A pilot must see a green position light at each arm tip of a crop-spraying drone, from ahead and from the sides. The cover for that light fits a round metal holder, 36 mm across, with a 34 mm end face (its edge has a 1 mm chamfer) and a recess 28 mm wide and 4.5 mm deep; a 1.6 mm board with four LEDs lies on the recess floor and needs about 5 mm of free height above it. Expect sun, rain and spray, hardly any load, and 480 pieces a year.

The light must leave sideways as well as forwards, so the cover stands proud of the holder as an 11 mm high dome. Its front edge has a 7 mm radius.

Green acrylic rod gives colour and clarity in one material, and a part that is round throughout can simply be turned.

A 27.9 mm spigot enters the 28 mm recess with 0.1 mm for adhesive. It is 2.5 mm long, 0.4 mm less than the recess depth less the board. A 2.9 mm spigot would leave nothing for tolerance: a 1.6 mm board can be 0.16 mm thicker, and the spigot would then stand on it and hold the flange off the holder. With the gap, such a board still leaves 0.24 mm for error in the recess depth. The flange is 33 mm across. It covers the joint and stays 0.5 mm inside the edge of the holder's 34 mm end face.

From behind, a 24 mm pocket runs through the spigot and 3 mm into the dome. With the gap under the spigot, that gives the LEDs 5.9 mm of height, and it leaves a spigot wall of about 2 mm.

CAD program (FreeCAD, mm):

```python
"""Lamp lens. z = 0 is the holder's end face, and +z points out of the holder."""

import FreeCAD as App
import Part
from FreeCAD import Vector

BOND = 0.1  # glue gap, on the diameter
LAMP_END = 51
LAMP_SEAT = 46.5
LAMP_SEAT_D = 28
LAMP_BOARD_T = 1.6
BOARD_GAP = 0.4  # between spigot and board, which can be 0.16 thicker
LENS_H = 11

UP = Vector(0, 0, 1)
DOWN = Vector(0, 0, -1)


def rod(start, heading, d, length):
    return Part.makeCylinder(d / 2, length, Vector(*start), heading)


LENS_D, LENS_ROUND, LENS_SPIGOT, LENS_BORE, LENS_ROOM = 33, 7, LAMP_END - LAMP_SEAT - LAMP_BOARD_T - BOARD_GAP, 24, 3

lens = rod((0, 0, 0), UP, LENS_D, LENS_H)
lens = lens.makeFillet(LENS_ROUND, [e for e in lens.Edges if abs(e.CenterOfMass.z - LENS_H) < 0.001])
lens = lens.fuse(rod((0, 0, 0), DOWN, LAMP_SEAT_D - BOND, LENS_SPIGOT)).removeSplitter()
lens = lens.cut(rod((0, 0, LENS_ROOM), DOWN, LENS_BORE, LENS_H))

result = lens
Part.show(result)
```
